- Joins the inner and outer panels of a drone's left wing, where the outer one droops 18 degrees.
- Datum: crank plane, at the leading edge; y aft, z up. For the outer panel's skins and foam, this plane is tilted 18 degrees with the panel, about the line z = 0. Chord 348 mm; the inner section is 42 mm thick, the outer 40 mm.
- Inner spar: 30 mm tube, swept 17 degrees aft going outboard. Its axis meets the plane at y = 110, z = 3.5, and it ends 9 mm short along the axis.
- Outer spar: 16 mm tube from almost the same point, swept 7 degrees forward and drooped with its panel. It starts 10 mm along its axis.
- Four skins, 0.45 mm thick, end 4 mm from the plane on each side and need support at their ends.
- Foam cores start 16 mm from the plane. Round the inner spar a 35 mm circle is free for 57 mm along its axis. Round the outer spar the foam leaves 27 mm of width, up to 13 mm above the axis, out to 78 mm.
- Load: 75 N of lift, 322 mm outboard.
- Outdoors; part of it shows.
- 20 a year.

Two tubes at compound angles and four skin edges meet here. Sintered PA12 makes that in one piece, with no mould for 20 a year.

Blind sockets hold the tubes: 47 mm deep for the inner spar and 60 mm for the outer, each with 0.2 mm play for glue. The walls are 1.9 mm and 4.4 mm. Nylon stays solid between the tube ends, since all the bending crosses there. The weakest section is at the start of the outer bore, 25 mm outside and 16.2 mm inside. It sees 75 × 312 = 23.4 N m, or 18.5 MPa with no help from the skins. That is under half of what PA12 usually bears.

A band 3.86 mm wide on each side of the plane follows the wing's surface and fills the gap between the skins. Flanges run on to 16 mm, set in by 0.59 mm for skin and glue, so each skin gets a 12 mm lap. The flanges are 1.2 mm thick, and the rest is hollow but for a 2 mm web across the section.

The model, in CadQuery:

```python
"""Left crank joiner, drawn in place on the drone.

x runs outboard from the drone's middle, y aft and z up; the brief's datum lies at x = 1350, y = 170, z = 0.
"""

import math
import cadquery as cq

SKIN = 0.45
GLUE = 0.14  # bond line under a skin
SEAM = 0.12  # half of the bond line between two skins
SEAT_PLAY = 0.2  # play of a bonded tube or tab, on the diameter
HALF_SPAN, ROOT_X, KINK_X, CRANK_X, ANHEDRAL = 2000, 170, 550, 1350, 18
OUTER_SPAN = round((HALF_SPAN - CRANK_X) / math.cos(math.radians(ANHEDRAL)))
TRAILING_EDGE, CRANK_BAND, CRANK_FLANGE = 2.6, 4, 16
CAMBER, REFLEX_RUN = (0.015, 0.05), (0.3, 0.7)  # the hump, and the rise of the flat tail that trims the wing at any payload; the shares of chord that lead into it
INNER = (CAMBER, ((ROOT_X, -324, 325, 71), (KINK_X, -165, 330, 57), (CRANK_X, 170, 518, 42)))
OUTER = (CAMBER, ((0, 170, 518, 40), (OUTER_SPAN, 115, 360, 26)))
SPAR_D = 30
SPAR_Y = 280
SPAR_Z = 3.5
SPAR_SWEEP = 17
SPAR_END = 9
OUTER_SPAR_D = 16
OUTER_SPAR_SWEEP = -7
OUTER_SPAR_START = 10
CRANK_SOCKET = 56
ALONG_X = cq.Location((0, 0, 0), (0, 1, 0), 90)


def boss(d, z0, z1, place):
    """A cylinder from z0 to z1 along the z axis of a place."""
    return cq.Workplane(cq.Plane(place)).workplane(offset=z0).circle(d / 2).extrude(z1 - z0)


def station(panel, x):
    """Leading edge, trailing edge and thickness of a panel at x."""
    rows = panel[1]
    a, b = next(((a, b) for a, b in zip(rows, rows[1:]) if x <= b[0]), rows[-2:])
    return [p + (q - p) * (x - a[0]) / (b[0] - a[0]) for p, q in zip(a[1:], b[1:])]


def foil_point(panel, x, v, side, inset=0.0):
    """A point v squared of the chord behind the leading edge, inset below the surface: NACA four-digit thickness on a reflexed camber line."""
    lead, trail, thick = station(panel, x)
    chord, (hump, rise), (start, flat) = trail - lead, panel[0], REFLEX_RUN

    def surface(v):
        u = v * v
        half = 5 * thick * (0.2969 * v - 0.126 * u - 0.3516 * u**2 + 0.2843 * u**3 - 0.1036 * u**4) + (TRAILING_EDGE / 2 - SEAM) * u
        blend = min(max((u - start) / (flat - start), 0), 1)
        camber = chord * (hump * 9.48 * u / flat * max(1 - u / flat, 0) ** 3 - rise * (1 - u) * blend**2 * (3 - 2 * blend))
        return cq.Vector(x, lead + (chord - 0.6 - 0.7 * inset) * u, camber + side * (half + SEAM))

    way = (surface(v + 1e-4) - surface(v - 1e-4)).normalized()
    return surface(v) + cq.Vector(0, way.z, -way.y) * (side * inset)


def foil_edge(panel, x, side, inset=0.0, start=0.0, end=1.0, steps=28):
    point = lambda k: foil_point(panel, x, start + (end - start) * k / steps, side, inset)
    ways = [(point(k + 0.01) - point(k - 0.01)) * 50 for k in (0, steps)]
    return cq.Edge.makeSpline([point(k) for k in range(steps + 1)], tangents=ways, parameters=list(range(steps + 1)), scale=False)


def foil_wire(panel, x, inset=0.0, start=0.0, end=1.0):
    top, bottom = (foil_edge(panel, x, side, inset, start, end) for side in (1, -1))
    tail = cq.Edge.makeLine(top.endPoint(), bottom.endPoint())
    nose = cq.Edge.makeLine(bottom.startPoint(), top.startPoint())
    return cq.Wire.assembleEdges([top, tail, bottom, nose])


def foil_body(panel, xs, inset=0.0, start=0.0, end=1.0):
    return cq.Solid.makeLoft([foil_wire(panel, x, inset, start, end) for x in xs], True)


CRANK = cq.Location((CRANK_X, 0, 0), (0, 1, 0), ANHEDRAL)
SPAR = cq.Location((CRANK_X, SPAR_Y, SPAR_Z), (0, 0, 1), SPAR_SWEEP) * ALONG_X
OUTER_SPAR = CRANK * cq.Location((0, SPAR_Y, SPAR_Z), (0, 0, 1), OUTER_SPAR_SWEEP) * ALONG_X


def make_crank_joiner():
    """Carries both spars and the ends of all four skins at the crank"""
    band = CRANK_BAND - GLUE
    flange, hollow = (SKIN + GLUE, 0.08, 0.95), (SKIN + GLUE + 1.2, 0.12, 0.93)
    rim = cq.Solid.makeLoft([foil_wire(INNER, CRANK_X - band), foil_wire(OUTER, band).moved(CRANK)], True)
    inner_hollow = cq.Solid.makeLoft(
        [
            *(foil_wire(INNER, CRANK_X - x, *hollow) for x in (CRANK_FLANGE + 1, band + 2)),
            foil_wire(OUTER, band - 2, *hollow).moved(CRANK),
        ],
        True,
    )
    return (
        cq.Workplane(obj=rim)
        .union(foil_body(INNER, (CRANK_X - CRANK_FLANGE, CRANK_X - band), *flange))
        .union(foil_body(OUTER, (band, CRANK_FLANGE), *flange).moved(CRANK))
        .cut(inner_hollow)
        .cut(foil_body(OUTER, (band, CRANK_FLANGE + 1), *hollow).moved(CRANK))
        .union(boss(SPAR_D + 4, -CRANK_SOCKET, 6, SPAR))
        .union(boss(OUTER_SPAR_D + 9, 0, 70, OUTER_SPAR))
        .cut(boss(SPAR_D + SEAT_PLAY, -CRANK_SOCKET - 4, -SPAR_END, SPAR))
        .cut(boss(OUTER_SPAR_D + SEAT_PLAY, OUTER_SPAR_START, 75, OUTER_SPAR))
    )


result = make_crank_joiner()
```
